The lower end of a pump shaft runs at 3,420 rpm in a fixed alumina bush, 14 mm in bore and 6 mm long, with only clean coolant as lubricant, and needs a hard running surface. The shaft is 9.97 mm there; an impeller plate lies below, the bush starts 3.5 mm above that plate, and a spacer fills what is left of the 20 mm to the next impeller. A nut clamps the column with up to 3,750 N, the side load is about 30 N, and the shaft may move axially by 2 mm during assembly. Make 8,000 a year.

Thin emulsion is a poor lubricant, so the surface must be harder than any steel fines that get in. Tungsten carbide against alumina meets that at a rubbing speed of 2.5 m/s.

Carbide is pressed and sintered, then ground with diamond, so I keep to a plain ring. The outside is ground to 13.93 mm, for 0.07 mm of play in the bush. The bore is 10 mm, which leaves 0.03 mm on the shaft and a wall of nearly 2 mm.

It is 12 mm long and stands out 3.5 mm below the bush and 2.5 mm above it. The bush stays fully covered if the shaft shifts by 2 mm. Clamping loads the ring only in compression, about 3,750 / 53 = 71 MPa at the chamfered ends. Both outer edges have 0.5 mm chamfers, which lead it into the bush and protect the brittle corners.

CAD program (build123d, mm):

```python
"""Bearing ring."""

from build123d import *

JOURNAL_D, JOURNAL_BORE, JOURNAL_L, JOURNAL_LEAD = 13.93, 10, 12, 0.5
BASE = (Align.CENTER, Align.CENTER, Align.MIN)
bore = JOURNAL_BORE
outside = JOURNAL_D
height = JOURNAL_L
edge = JOURNAL_LEAD
lead = 0

with BuildPart() as part:
    Cylinder(outside / 2, height, align=BASE)
    Cylinder(bore / 2, height, align=BASE, mode=Mode.SUBTRACT)
    for size, circles in ((edge, -1), (lead, 0)):
        if size:
            chamfer(part.edges().filter_by(GeomType.CIRCLE).group_by(SortBy.RADIUS)[circles], size)

result = part.part
```
